This is the backbone of a three-pole contactor: it spans two cubicle uprights and carries everything else. 2,000 a year.

Datum: x from the left end, y from the long centre line, rear positive.

- Uprights: M12 bolts at x 7 and 357, y 0. One fitter should be able to hang the contactor on started bolts.
- Screws entering from the top face, with no access for nuts beneath:
  - magnet, M8 at (48.5, -5) and (80.5, -5)
  - pole base, M6 at (168.5, 0) and (218.5, 0); its skirts straddle a member 30 wide
  - right bearing, M6 at (318, 7.5) and (325, -8)
  - earth, M6 at (294, -7); bond wire, M5 at (294, 9)
- An M5 bolt with its own nut passes through at (278, -7.2).
- Load: 150 N square to the top face, anywhere from x 143.5 to 243.5 and out to y -116, passed on by the two base screws.
- Length 420 at most. Indoor, dusty air.

All seats lie in one plane, so a flat strip of S235 does the job: 380 x 30 x 8, laser-cut, with the holes drilled and tapped in a jig.

Thickness follows from threads and stiffness. Nuts are ruled out, and 8 mm gives the M8 screws one diameter of thread. With 150 N at x 143.5 the left fixing carries 92 N, 161 mm from the first base screw: 14.8 N m on the 24 mm left beside the hole, or 58 MPa. Twisting adds about 20 MPa of shear. The bar bends about 0.5 mm.

Both fixing slots are 13 wide and open. The left one opens at the bar's end and the right one at its rear edge. The fitter slides the left end on to its bolt, then swings the right end over the other. The M5 bolt gets a plain 5.5 hole, since it has its own nut.

The model, in OpenSCAD:

```openscad
// Bar.

$fn = 96;

CLEAR_5 = 5.5;  // clearance hole
BAR_L = 380;
BAR_W = 30;
BAR_T = 8;
FIXING_X = 7;  // for two M12 bolts on the cubicle's uprights
FIXING_PITCH = 350;
FIXING_SLOT = 13;
EARTH = [294, -7];  // the installer's earth terminal M6
BOND = [294, 9];    // the screw of the shaft's bond
RIGHT_BOLTS = [[318, 7.5], [325, -8]];
SHAFT_Y = 15;
SWING = 10;
RETURN_X = 278;
RETURN_SEAT = [-24, 8];
MAGNET_X = 64.5;
YOKE_BOLTS = [-16, 16];
FOOT_BOLT_Y = -5;
POLE_PITCH = 50;
POLES = [for (k = [0:2]) 143.5 + k * POLE_PITCH];
INSULATOR_BOLTS = [for (k = [0:3]) POLES[0] + (k - 0.5) * POLE_PITCH];
BASE_BOLTS = [INSULATOR_BOLTS[1], INSULATOR_BOLTS[2]];
BAR_TAPS = [
    [8, [for (x = YOKE_BOLTS) [MAGNET_X + x, FOOT_BOLT_Y]]],
    [6, concat([for (x = BASE_BOLTS) [x, 0]], RIGHT_BOLTS, [EARTH])],
    [5, [BOND]]
];
RETURN_Y = SHAFT_Y + RETURN_SEAT[0] * cos(SWING) + RETURN_SEAT[1] * sin(SWING);
eps = 0.01;


// A rectangle between the limits a and b.
module oblong(a, b, radius) {
    offset(r = radius) offset(delta = -radius)
        translate([a[0], b[0]]) square([a[1] - a[0], b[1] - b[0]]);
}

// A slot along x, centred on the origin.
module slot(separation, width) {
    hull()
        for (x = [-separation / 2, separation / 2])
            translate([x, 0]) circle(d = width);
}

// Holes through the bar.
module holes(spots, diameter) {
    for (spot = spots)
        translate([spot[0], spot[1], -BAR_T - eps])
            cylinder(d = diameter, h = BAR_T + 2 * eps);
}


difference() {
    translate([0, 0, -BAR_T])
        linear_extrude(height = BAR_T)
            difference() {
                oblong([0, BAR_L], [-BAR_W / 2, BAR_W / 2], 2);
                slot(2 * FIXING_X, FIXING_SLOT);
                translate([FIXING_X + FIXING_PITCH, FIXING_X])
                    rotate(90) slot(2 * FIXING_X, FIXING_SLOT);
            }
    for (tap = BAR_TAPS)
        holes(tap[1], tap[0]);
    holes([[RETURN_X, RETURN_Y]], CLEAR_5);
}
```
